This cover closes the wearer's side of a left hip drive. 800 a year. Datum: hip axis; x along the side arm, z outward, mm.

- Outer cover's rim at z = 13.3: 94 across, with a neck to x = 86, where it spans y -1 to 43.
- Metal frame, face at z = 15.5, with M3 threads at (28.2, -19), (14.4, 30.8) and (42.1, 30.6).
- Output lever, z 7 to 12 and up to 28 wide, passes through the side wall. Its middle swings from 114° to 274°.
- A hoop fixed to the lever, 89.2 across, z 4.4 to 14.8, turns with it inside the side wall and closes the lever's opening to rain and fingers.
- Sensor screws inside reach down to z = 1.9; arm screws at x = 57 and 71, y = 21, to z = 11.9.
- An 8 mm stud at (3.9, 36.8) passes out toward the wearer. A belt plate slides on it, held by a head at z = -5. The lifted leg reaches z = -1.5, and the plate must not touch it.
- The stud carries the drive's reaction; the cover carries knocks and the plate's rubbing only.
- Light rain, -10 to 45 °C.

A thin, closed shape with a neck and screw seats suits injection moulding, and PC-ABS takes knocks. Walls are 1.5 mm with 3° draft. The inner face lies at z = 0, which leaves 0.4 mm under the sensor screws.

The lever's opening is cut down from the rim to z = 6.2, so it needs no slide in the mould. It runs from 94° to 298°. At radius 47 a 28 mm lever takes 17° each side of its middle, so at least 2° stays free at both ends. The slot's ends lean 5° so that the mould halves shut on a slope. The hoop covers the slot's whole height from inside, and runs at least 0.4 mm clear of the wall.

Three wells sink the screw heads and reach up to the frame at z = 15.5, so the screws pull on metal through a 1.5 mm floor.

Round the stud a boss 2.4 mm high holds the belt plate off the cover. The plate then stays 0.9 mm clear of the lifted leg. The stud's hole is 8.6 mm, so the stud's side load passes the plastic by.

The part in FreeCAD (millimetres):

```python
"""Left hip inner shell."""

import FreeCAD as App
import Part
from FreeCAD import Vector
from math import cos, degrees, radians, sin, tan

DRAFT, SHUT_OFF = 3, 5
CLEAR = {2: 2.4, 2.2: 2.6, 2.9: 3.3, 3: 3.4, 4: 4.5, 5: 5.5}
WELL_D, WELL_WALL, WELL_FLOOR = 6.4, 1.2, 1.5  # moulded well for a screw's head
WALL = 1.5  # thickness of the floor and sides
LEVER_Z = 7
FRAME_Z = 15.5
NECK_ANGLE = 24  # within the sector that the lever never enters, from the arm
TRAY_SCREWS, STUD_AT = ((34, NECK_ANGLE - 58), (34, NECK_ANGLE + 41), (52, NECK_ANGLE + 12)), (37, NECK_ANGLE + 60)  # radius, angle
STUD_D = 8
STUD_PLAY = 0.6
HIP_R = 47
HIP_PARTING = 13.3
NECK_END = 86
NECK_ROWS = ((10, -20, 38, 44, 11.5), (34, -22, 41, 46, 11.5), (46, -16, 42.4, 44, 11), (58, -5.5, 42.8, 40.5, 8.5), (72, -1.2, 43, 38, 4.5), (90, -1, 43, 37.5, 3.5))  # x, from y, to y, top, depth below the parting
STUD_BOSS = (11.4, 2.4)  # across, high: it keeps the belt plate clear of the lifted leg
LEVER_SLOT, LEVER_SLOT_Z = (NECK_ANGLE + 70, NECK_ANGLE + 274), LEVER_Z - 0.8
ARM_CORNER = 8


def polar(radius, angle):
    return radius * cos(radians(angle)), radius * sin(radians(angle))


def lean(height, angle=DRAFT):
    return abs(height) * tan(radians(angle))


def outline(corners):
    """A closed wire through corners (point,) or (point, radius)."""
    bends = []
    for k, (point, *radius) in enumerate(corners):
        if not radius:
            bends.append((point, None, point))
            continue
        r = radius[0]
        back = (corners[k - 1][0] - point).normalize()
        ahead = (corners[(k + 1) % len(corners)][0] - point).normalize()
        half = back.getAngle(ahead) / 2
        middle = point + (back + ahead).normalize() * (r / sin(half) - r)
        bends.append((point + back * (r / tan(half)), middle, point + ahead * (r / tan(half))))
    edges = []
    for k, (start, middle, end) in enumerate(bends):
        edges.append(Part.LineSegment(bends[k - 1][2], start).toShape())
        if middle is not None:
            edges.append(Part.Arc(start, middle, end).toShape())
    return Part.Wire(edges)


def pegs(spots, z0, z1, d0, d1=None):
    """Round bosses or holes from z0 to z1, d0 across at z0 and d1 at z1."""
    if z1 < z0:
        z0, z1, d0, d1 = z1, z0, d1 or d0, d0
    if d1 in (None, d0):
        return [Part.makeCylinder(d0 / 2, z1 - z0, Vector(x, y, z0)) for x, y in spots]
    return [Part.makeCone(d0 / 2, d1 / 2, z1 - z0, Vector(x, y, z0)) for x, y in spots]


def drafted(d, height, angle):
    return d + 2 * tan(radians(angle)) * height


def well_hollows(spots, seat, mouth):
    """The hollows of screw wells, whose floors end at seat and which open toward mouth."""
    floor = seat + WELL_FLOOR * (1 if mouth > seat else -1)
    return pegs(spots, floor, mouth, WELL_D, drafted(WELL_D, abs(mouth - floor), 1))


TRAY_HOLES, STUD_HOLE = [polar(*spot) for spot in TRAY_SCREWS], polar(*STUD_AT)


def drum(wall, corner):
    """The round shell's body, from its floor to the parting."""
    top = HIP_PARTING + bool(wall)

    def side(z):
        return HIP_R + (z - HIP_PARTING) * tan(radians(DRAFT)) - wall / cos(radians(DRAFT))

    section = outline([
        (Vector(0, 0, wall),),
        (Vector(0, 0, top),),
        (Vector(side(top), 0, top),),
        (Vector(side(wall), 0, wall), corner - wall),
    ])
    return Part.Face(section).revolve(Vector(0, 0, 0), Vector(0, 0, 1), 360)


def even(rows, count=15):
    """Rows at even steps along x, on curves that pass through the given ones and never overshoot."""
    rates = [[(v - u) / (b[0] - a[0]) for u, v in zip(a, b)] for a, b in zip(rows, rows[1:])]
    slopes = [rates[0], *([2 * p * q / (p + q) if p * q > 0 else 0 for p, q in zip(a, b)] for a, b in zip(rates, rates[1:])), rates[-1]]
    for step in range(count + 1):
        x = rows[0][0] + (rows[-1][0] - rows[0][0]) * step / count
        k = sum(x > row[0] for row in rows[1:-1])
        h = rows[k + 1][0] - rows[k][0]
        t = (x - rows[k][0]) / h
        yield [(1 + 2 * t) * (1 - t) ** 2 * a + t * (1 - t) ** 2 * h * p + t * t * (3 - 2 * t) * b + t * t * (t - 1) * h * q for a, b, p, q in zip(rows[k], rows[k + 1], slopes[k], slopes[k + 1])]


def limb(rows, wall, parting, crown):
    """Half of a limb, lofted along x through rows (x, from y, to y, depth below the parting)."""
    sections = []
    for x, y0, y1, high in even(rows):
        radius, foot, top = min(crown, 0.7 * high) - wall, parting + bool(wall), parting - (high - wall)
        left, right, slope = y0 + wall, y1 - wall, lean(high - wall)
        sections.append(outline([
            (Vector(x, left - lean(foot - parting), foot),),
            (Vector(x, right + lean(foot - parting), foot),),
            (Vector(x, right - slope, top), radius),
            (Vector(x, left + slope, top), radius),
        ]))
    return Part.makeLoft(sections, True, False, False, 8)


def beyond(x, parting):
    """What lies past the drafted end of a limb at x."""
    points = [
        Vector(x + lean(10), -60, parting + 10),
        Vector(x - lean(50), -60, parting - 50),
        Vector(x + 30, -60, parting - 50),
        Vector(x + 30, -60, parting + 10),
    ]
    return Part.Face(Part.makePolygon(points + points[:1])).extrude(Vector(0, 120, 0))


def hip_inner_skin(wall=0.0):
    neck = limb([(x, y0, y1, depth) for x, y0, y1, _, depth in NECK_ROWS], wall, HIP_PARTING, ARM_CORNER)
    return drum(wall, 5).fuse(neck).cut(beyond(NECK_END - wall, HIP_PARTING))


def rim_slot(angles, floor, parting, radius):
    """A slot down from a shell's rim; its ends lean, so that the mould's halves shut on a slope."""
    top = parting + 1
    inset = lean(top - floor, SHUT_OFF)
    wider = degrees(inset / radius)
    first, last = angles[0] - wider, angles[1] + wider
    points = [Vector(0, 0, top)]
    points += [Vector(*polar(1.2 * radius, first + (last - first) * k / 4), top) for k in range(5)]
    # sliding the sector along its middle moves both ends inward by the same inset
    x, y = polar(inset / sin(radians((last - first) / 2)), (first + last) / 2)
    return Part.Face(Part.makePolygon(points + points[:1])).extrude(Vector(x, y, floor - top))


def make_left_hip_inner_shell():
    well_skin = hip_inner_skin(WALL / 2)
    wells = [peg.common(well_skin) for peg in pegs(TRAY_HOLES, FRAME_Z, 0, WELL_D + 2 * WELL_WALL, drafted(WELL_D + 2 * WELL_WALL, FRAME_Z, 1))]

    shell = hip_inner_skin().cut(hip_inner_skin(WALL))
    shell = shell.cut(rim_slot(LEVER_SLOT, LEVER_SLOT_Z, HIP_PARTING, HIP_R))
    shell = shell.fuse(wells)
    shell = shell.fuse(pegs(TRAY_HOLES, FRAME_Z, HIP_PARTING, WELL_D + 2 * WELL_WALL, drafted(WELL_D + 2 * WELL_WALL, FRAME_Z - HIP_PARTING, 1)))
    shell = shell.cut(well_hollows(TRAY_HOLES, FRAME_Z, -1))
    shell = shell.cut(pegs(TRAY_HOLES, 0, FRAME_Z, CLEAR[3]))
    shell = shell.fuse(pegs([STUD_HOLE], -STUD_BOSS[1], WALL / 2, STUD_BOSS[0], drafted(STUD_BOSS[0], STUD_BOSS[1], DRAFT)))  # the belt plate runs between it and the stud's head
    shell = shell.cut(pegs([STUD_HOLE], -STUD_BOSS[1], WALL, STUD_D + STUD_PLAY))
    return shell.removeSplitter()


result = make_left_hip_inner_shell()
Part.show(result)
```
